A survey drone's right wing slides onto two tubes and is latched to the fuselage. Its root rib is to be designed, 300 a year. In mm: x outward from the centreline, y aft from the leading edge, z up.

- It fills the space between the fuselage rib, x 105, and the wing's foam, x 109. Section: chord 300, height 35, flat underside at z 109.
- Joiners Ø18 at y 39 and 184, z 121, in the wing's Ø20 sleeves, which begin at x 105.
- Above each joiner the fuselage rib has a pocket of radius 12.2, from z 125.8 up, reaching in to x 96.6. A screw at x 100.3 presses down there to remove play.
- Latch: seat z 142, two 2.2 screws at x 123.2, y 79 and 97, pull 57 N. Foam clear to x 131.1, y 74.9 to 101.1, down to z 134.
- Plug: flange 53 × 12.5 × 0.8, front at x 108, centre y 135, z 122; body 41 × 10; 2.9 screws 47 apart; foam clear to x 116.5.

The plate is only 4 mm thick, yet things stand out of both its faces, so I print it in PA12 powder, which needs neither tool nor draft.

Toward the fuselage, a half-round saddle reaches 8 mm into each pocket. It has a 12 mm radius and an 18.3 mm bore, which leaves 2.85 mm of nylon between joiner and screw: the screw presses on nylon and never on carbon. The saddle's end is chamfered by 0.8 mm to find its pocket.

On the wing's side a pad, 26 mm wide and 8 mm deep, carries the latch. It is hollow underneath in the middle and solid at both sides, where the screws find the full 8 mm of nylon.

The plug's flange is sunk in a recess with its floor at x 108.8, and two 6.4 mm bosses behind it give the screws length. The sleeves are bonded into 20.2 mm holes. Between these places the rib is hollowed to a 1.2 mm face.

CAD program (FreeCAD, mm):

```python
"""Right wing rib. It is drawn with x outward and mirrored at the end, so that in the finished solid outward is -x."""

import math
import FreeCAD as App
import Part
from FreeCAD import Vector

SIDES = (1, -1)  # left, right
GLUE = 0.1  # bond line
LEAD_IN = 0.5  # chamfer of bores and spigots
PILOT = 1.8
MAIN_Y, REAR_Y = 39, 184  # the wing's spars lie under the root screws
WING_Z, CHORD, THICK, EDGE = 109, 300, 35, 3  # flat underside; EDGE: the trailing edges' thickness
JOINT_X = 105
ROOT_X = 109
UPPER = [(0, 0.3), (0.0125, 0.466), (0.05, 0.675), (0.1, 0.82), (0.2, 0.97), (0.3, 1), (0.45, 0.95), (0.6, 0.81), (0.8, 0.49)]
LOWER_FLAT = 0.06
SPAR_Z, SPARS, SLEEVE_D, JOINER_D = 121, (MAIN_Y, REAR_Y), 20, 18
SPIGOT_D, SPIGOT_LENGTH, SPIGOT_Z = 24, 8, SPAR_Z + 5  # the wing rib's nylon saddles lie over both joiners, from this height up
CONNECTOR_Y, CONNECTOR_Z, CONNECTOR_FLANGE, CONNECTOR_BODY = 135, 122, (53, 12.5, 0.8), (41, 10, 8)
CONNECTOR_HOLES = 47
PLUG_FACE = 3
CONNECTOR_BOSS, CONNECTOR_BOSS_X, PLUG_PILOT = 6.4, 115.5, 2.3  # PLUG_PILOT takes a 2.9 thread-forming screw
TOGGLE_Y, TOGGLE_Z, TOGGLE_X, TOGGLE_PAD = 88, 142, 110.2, (22, 26, 8)  # the lever's pivot; its pad on the wing rib
TOGGLE_SCREWS = [(13, -9), (13, 9)]
RIB_WALL, SEAT_WALL, RIB_BAYS = 1.2, 1.5, [(12, 26), (52, 171), (197, 280)]
RIB_WINDOWS = [(80, 121.5, 44, 17), (226, 117.5, 48, 9)]  # y, z, length and height, in the root ribs' mating faces

OUTWARD, INWARD = Vector(1, 0, 0), Vector(-1, 0, 0)


def block(x0, x1, y0, y1, z0, z1):
    return Part.makeBox(x1 - x0, y1 - y0, z1 - z0, Vector(x0, y0, z0))


def mouth(d, at, way, size=LEAD_IN):
    """The chamfer of a bore, widening along way from the point where the chamfer begins."""
    return Part.makeCone(d / 2, d / 2 + size, size, at, way)


def spline(points, ways, parameters):
    """A smooth cubic through points at the given parameters, with ways as its derivatives at the ends."""
    steps = [b - a for a, b in zip(parameters, parameters[1:])]
    inner = len(points) - 2
    slopes = [ways[0]] + [Vector()] * inner + [ways[1]]
    # equal curvature on both sides of each inner point, solved by iteration
    for _ in range(60):
        for i in range(1, inner + 1):
            h, k = steps[i - 1], steps[i]
            pull = (points[i] - points[i - 1]) * (3 * k / h) + (points[i + 1] - points[i]) * (3 * h / k)
            slopes[i] = (pull - slopes[i - 1] * k - slopes[i + 1] * h) * (1 / (2 * (h + k)))
    poles = [points[0]]
    for i, h in enumerate(steps):
        poles += [points[i] + slopes[i] * (h / 3), points[i + 1] - slopes[i + 1] * (h / 3)]
    poles.append(points[-1])
    curve = Part.BSplineCurve()
    curve.buildFromPolesMultsKnots(poles, [4] + [2] * inner + [4], parameters, False, 3)
    return curve


def aerofoil(x, front, back, low, thick):
    """The wing's section at x."""
    chord = back - front
    top = [Vector(x, front + chord * u, low + thick * w) for u, w in UPPER] + [Vector(x, back, low + EDGE)]
    ways = [Vector(0, 0.03 * thick, 1.4 * thick), Vector(0, 2 * chord, 2.3 * (top[-1].z - top[-2].z) / 0.2)]
    heel = Vector(x, back, low)
    flat = Vector(x, front + chord * LOWER_FLAT, low)
    nose = Part.BezierCurve()
    nose.setPoles([flat, Vector(x, front + chord * LOWER_FLAT / 2, low), Vector(x, front + 0.1, low + 0.08 * thick), top[0]])
    curves = [spline(top, ways, [math.sqrt(u) for u, _ in UPPER] + [1.0]), Part.LineSegment(top[-1], heel), Part.LineSegment(heel, flat), nose]
    return Part.Face(Part.Wire([curve.toShape() for curve in curves]))


def round_connector(size, grow, x0, x1):
    """A block round a root connector's flange or body, from x0 to x1."""
    wide, high = size[0] / 2 + grow, size[1] / 2 + grow
    return block(x0, x1, CONNECTOR_Y - wide, CONNECTOR_Y + wide, CONNECTOR_Z - high, CONNECTOR_Z + high)


def connector_holes(d, x0, x1):
    """Cylinders at the connector's screws, their seams towards its body."""
    holes = []
    for s in SIDES:
        at = Vector(x0, CONNECTOR_Y + s * CONNECTOR_HOLES / 2, CONNECTOR_Z)
        holes.append(Part.makeCylinder(d / 2, x1 - x0, at, OUTWARD).rotated(at, OUTWARD, s * 90))
    return holes


def saddle(y):
    """A wing rib's saddle over a joiner, with its free end chamfered."""
    half = math.sqrt((SPIGOT_D / 2) ** 2 - (SPIGOT_Z - SPAR_Z) ** 2)
    a, b = Vector(JOINT_X, y - half, SPIGOT_Z), Vector(JOINT_X, y + half, SPIGOT_Z)
    arc = Part.Arc(a, Vector(JOINT_X, y, SPAR_Z + SPIGOT_D / 2), b)
    profile = Part.Face(Part.Wire([arc.toShape(), Part.LineSegment(b, a).toShape()]))
    solid = profile.extrude(INWARD * SPIGOT_LENGTH)
    end = [e for e in solid.Edges if e.CenterOfMass.x < JOINT_X - SPIGOT_LENGTH + 0.01]
    return solid.makeChamfer(0.8, end)


def rib_window(y, z, long, high):
    r = high / 2
    y0, y1 = y - long / 2 + r, y + long / 2 - r
    a, b, c, d = Vector(0, y0, z - r), Vector(0, y1, z - r), Vector(0, y1, z + r), Vector(0, y0, z + r)
    curves = [Part.LineSegment(a, b), Part.Arc(b, Vector(0, y1 + r, z), c), Part.LineSegment(c, d), Part.Arc(d, Vector(0, y0 - r, z), a)]
    return Part.Face(Part.Wire([curve.toShape() for curve in curves])).extrude(OUTWARD * ROOT_X)


long, wide, deep = TOGGLE_PAD
section = aerofoil(JOINT_X, 0, CHORD, WING_Z, THICK)
seat = JOINT_X + PLUG_FACE + CONNECTOR_FLANGE[2]
hollow = section.translated(Vector(RIB_WALL, 0, -RIB_WALL)).extrude(OUTWARD * (ROOT_X - JOINT_X))

rib = section.extrude(OUTWARD * (ROOT_X - JOINT_X))
for y0, y1 in RIB_BAYS:
    rib = rib.cut(hollow.common(block(JOINT_X, ROOT_X + 1, y0, y1, WING_Z + RIB_WALL, 150)))
for window in RIB_WINDOWS:
    rib = rib.cut(rib_window(*window))

rib = rib.fuse(block(JOINT_X, ROOT_X + long, TOGGLE_Y - wide / 2, TOGGLE_Y + wide / 2, TOGGLE_Z - deep, TOGGLE_Z)).removeSplitter()
rib = rib.cut(block(ROOT_X, ROOT_X + long - 2, TOGGLE_Y - 5, TOGGLE_Y + 5, TOGGLE_Z - deep, TOGGLE_Z - 2))
rib = rib.cut(block(JOINT_X, ROOT_X, TOGGLE_Y - 8, TOGGLE_Y + 8, TOGGLE_Z, TOGGLE_Z + 5))
for x, y in TOGGLE_SCREWS:
    rib = rib.cut(Part.makeCylinder(PILOT / 2, deep, Vector(TOGGLE_X + x, TOGGLE_Y + y, TOGGLE_Z - deep)))

for y in SPARS:
    sleeve, joiner = SLEEVE_D + 2 * GLUE, JOINER_D + 0.3
    rib = rib.cut(Part.makeCylinder(sleeve / 2, ROOT_X, Vector(ROOT_X, y, SPAR_Z), INWARD))
    rib = rib.cut(mouth(sleeve, Vector(ROOT_X - LEAD_IN, y, SPAR_Z), OUTWARD))
    rib = rib.fuse(saddle(y))
    rib = rib.cut(Part.makeCylinder(joiner / 2, JOINT_X, Vector(JOINT_X, y, SPAR_Z), INWARD))
    rib = rib.cut(mouth(joiner, Vector(JOINT_X - SPIGOT_LENGTH + 0.8, y, SPAR_Z), INWARD, 0.8))

# the plug's flange is screwed to the floor of a recess
rib = rib.fuse(round_connector(CONNECTOR_FLANGE, 0.3 + SEAT_WALL, JOINT_X, seat + SEAT_WALL))
for boss in connector_holes(CONNECTOR_BOSS, seat, CONNECTOR_BOSS_X):
    rib = rib.fuse(boss)
rib = rib.removeSplitter()
rib = rib.cut(round_connector(CONNECTOR_FLANGE, 0.3, JOINT_X, seat))
rib = rib.cut(round_connector(CONNECTOR_BODY, GLUE, 0, CONNECTOR_BOSS_X))
for hole in connector_holes(PLUG_PILOT, 0, CONNECTOR_BOSS_X):
    rib = rib.cut(hole)

result = rib.removeSplitter().mirror(Vector(0, 0, 0), OUTWARD)
Part.show(result)
```
